Inside the loop of a pool robot's track the wheels and their screws lie open to fingers and leaves. A cover must close the loop and keep the track's long runs from sagging inward. The datum is midway between the axles, at axle height, on the side frame's outer face. The axles are 350 mm apart. Between 32 and 37 mm outboard the track leaves a loop with ends of 33.5 mm radius; its tooth tips run 29 mm above and below the axle line. Wheel screws reach 34.4 mm out. The frame has openings 10.6 wide and 12.6 high at ±117, from 28.5 to 15.9 below the datum, with screw access from underneath 5.5 mm behind its face, and 11.4 mm holes at ±120, 19.5 above. The cover meets pool walls and sun, and carries a blue strip on three pegs. Yearly need: 60,000.

The cover has to come off for a track change, so I want few screws and none in the visible face. Two hollow lugs enter the frame's lower openings, and one screw from below holds each. Two round posts plug into the upper holes and locate the top edge.

The rim follows the loop at 33 mm radius, 0.5 mm inside the track. The plate is 2.5 mm thick, with its inner face at 36.5 mm, which clears the wheel screws by 2 mm. Two long rails stand 28.5 mm from the axle line at their outer edge. They leave the teeth 0.5 to 0.8 mm free and catch a run that sags. A groove 2.3 mm wide parts each rail from the rim. At the upper rail it is 3.5 mm deep, down to the plate; filled, it would make a solid bar 6 mm thick along 210 mm of the visible edge, which would sink. At the lower rail it is 1 mm deep, down to the back of the strip's seat.

ASA suits sun and knocks against the pool wall. The piece pulls outboard from the mould, and one slide from below hollows the lugs and cores their screw holes, so they don't sink. A sunk panel stiffens the long face, and a recess in it with three holes takes a coloured strip.

The part in CadQuery (millimetres):

```python
"""Track cover, placed as on the robot: X outboard from its middle, Z up from the underside of the tracks. The brief's datum is at (174, 0, 41.5)."""

import math
import cadquery as cq

WALL, DRAFT = 2.5, 0.6
PILOT = 3.4
AXLE_Y, AXLE_Z = 175, 41.5
FRAME_X = 174
TRACK_X = 177
TRACK_R = 32.5
TOOTH_H = 3.5
COVER_X, COVER_R, COVER_LUG_X, COVER_LUG_Y, COVER_LUG_Z, COVER_POST = 213, 33, 168.5, 117, 13, (120, 61)
ACCENT = [(112, 12), (91, 30.5)]
ACCENT_PEGS = [(y, 21) for y in (-80, 0, 80)]
SIDES = (1, -1)


def tan(degrees):
    return math.tan(math.radians(degrees))


def loft(*wires):
    return cq.Workplane(obj=cq.Solid.makeLoft(list(wires), True))


def trapezoid(corners, x, inset=0, r=0):
    """The outline at x, symmetric about y = 0, through the lower and upper corner (y, z); r rounds the upper corners."""
    (y0, z0), (y1, z1) = corners
    slope = (y1 - y0) / (z1 - z0)
    low, high = z0 + inset, z1 - inset
    y_low, y_high = [y0 + (z - z0) * slope - inset * math.hypot(1, slope) for z in (low, high)]
    points = [(-y_low, low), (y_low, low), (y_high, high), (-y_high, high)]
    wire = cq.Wire.makePolygon([cq.Vector(x, y, z) for y, z in points], close=True)
    if not r:
        return wire
    face = cq.Face.makeFromWires(wire)
    upper = [v for v in face.Vertices() if v.Z > (low + high) / 2]
    return face.fillet2D(r - inset, upper).outerWire()


def turned(profile):
    """The corners (radius, z) revolved about Z."""
    return cq.Workplane("XZ").polyline(profile).close().revolve(360, (0, 0), (0, 1))


def peg(d, length):
    """A round of diameter d at its root, narrowing along Z."""
    return turned([(0, 0), (d / 2, 0), (d / 2 - length * tan(DRAFT), length), (0, length)])


def pilot(d, depth):
    """A cored hole with a lead-in at its mouth."""
    return turned([(0, 0), (d / 2 + 0.4, 0), (d / 2, 0.4), (d / 2 - depth * tan(DRAFT), depth), (0, depth)])


def inward(feature, x, y, z):
    """The feature moved to a place, with its own Z toward -X."""
    return feature.rotate((0, 0, 0), (0, 1, 0), -90).translate((x, y, z))


def cover_outline(x, inset=0):
    r = COVER_R - inset
    return (
        cq.Workplane("YZ", origin=(x, 0, AXLE_Z))
        .moveTo(-AXLE_Y, -r - 0.01)
        .line(2 * AXLE_Y, 0)
        .tangentArcPoint((r, r))
        .line(0, 0.02)
        .tangentArcPoint((-r, r))
        .line(-2 * AXLE_Y, 0)
        .tangentArcPoint((-r, -r))
        .line(0, -0.02)
        .tangentArcPoint((r, -r))
        .close()
        .val()
    )


def lug_channel(y):
    """The hollow under a lug of the track cover; it drains through a notch in the rim."""
    x0, x1 = COVER_LUG_X + 4.2, COVER_X - WALL - 0.2
    return (
        cq.Workplane("XY", origin=((x0 + x1) / 2, y, COVER_LUG_Z - 10))
        .placeSketch(cq.Sketch().rect(x1 - x0, 5.8).vertices().fillet(1))
        .extrude(19.5, taper=1)
    )


def make_track_cover():
    inner = COVER_X - WALL
    rib = [(122, 10), (85, 45)]
    recess = [(125, 6), (84, 45)]

    cover = loft(cover_outline(COVER_X - 6), cover_outline(COVER_X - 1.5, 0.1), cover_outline(COVER_X, 1.6))
    cover = cover.cut(loft(cover_outline(COVER_X - 6, 2.2), cover_outline(inner, 2.2 + (6 - WALL) * tan(1))))
    cover = cover.union(loft(trapezoid(rib, inner, 0, 10), trapezoid(rib, inner - 1.8, 1.8, 10)))
    cover = cover.cut(loft(trapezoid(recess, COVER_X, 0, 10), trapezoid(recess, COVER_X - 1.8, 1.8 * tan(62), 10)))
    cover = cover.union(loft(trapezoid(ACCENT, inner - 0.5, -2.15), trapezoid(ACCENT, inner - 2.5, -2.15 + 2 * tan(1))))
    for y, z in ACCENT_PEGS:
        cover = cover.union(inward(peg(7.5, 4), COVER_X - 4.5, y, z))
        cover = cover.cut(inward(pilot(4, 6), COVER_X - 3, y, z))

    # rails that the track's teeth slide on; a groove parts each from the rim, so that the edge isn't a thick bar that sinks
    for s in SIDES:
        z = AXLE_Z + s * (TRACK_R - TOOTH_H - 1.4)
        rail = cq.Workplane("ZY", origin=(inner, 0, z)).rect(1.8, 210).extrude(inner - TRACK_X - 4, taper=DRAFT)
        cover = cover.union(rail)

    # with room for the mark of the accent's gate
    cover = cover.cut(loft(trapezoid(ACCENT, COVER_X, -0.6), trapezoid(ACCENT, COVER_X - 3, -0.6 + 3 * tan(1))))

    length = inner - FRAME_X
    post = turned([(3.4, 0), (6.6, 0), (6.2, length), (5.5, length), (5.45, length + 4), (5, length + 4.5), (3.85, length + 4.5)])
    for e in SIDES:
        y = e * COVER_LUG_Y
        cover = cover.union(inward(post, inner, e * COVER_POST[0], COVER_POST[1]))
        lug = (
            cq.Workplane("YZ", origin=(inner, y, COVER_LUG_Z))
            .rect(10.6, 12.5, centered=(True, False))
            .workplane(offset=COVER_LUG_X - 4.3 - inner)
            .rect(9.4, 11.9, centered=(True, False))
            .loft(ruled=True)
        )
        cover = cover.union(lug)
        cover = cover.cut(lug_channel(y))
        cover = cover.cut(pilot(PILOT, 12.5).translate((COVER_LUG_X, y, COVER_LUG_Z)))
    return cover


result = make_track_cover()
```
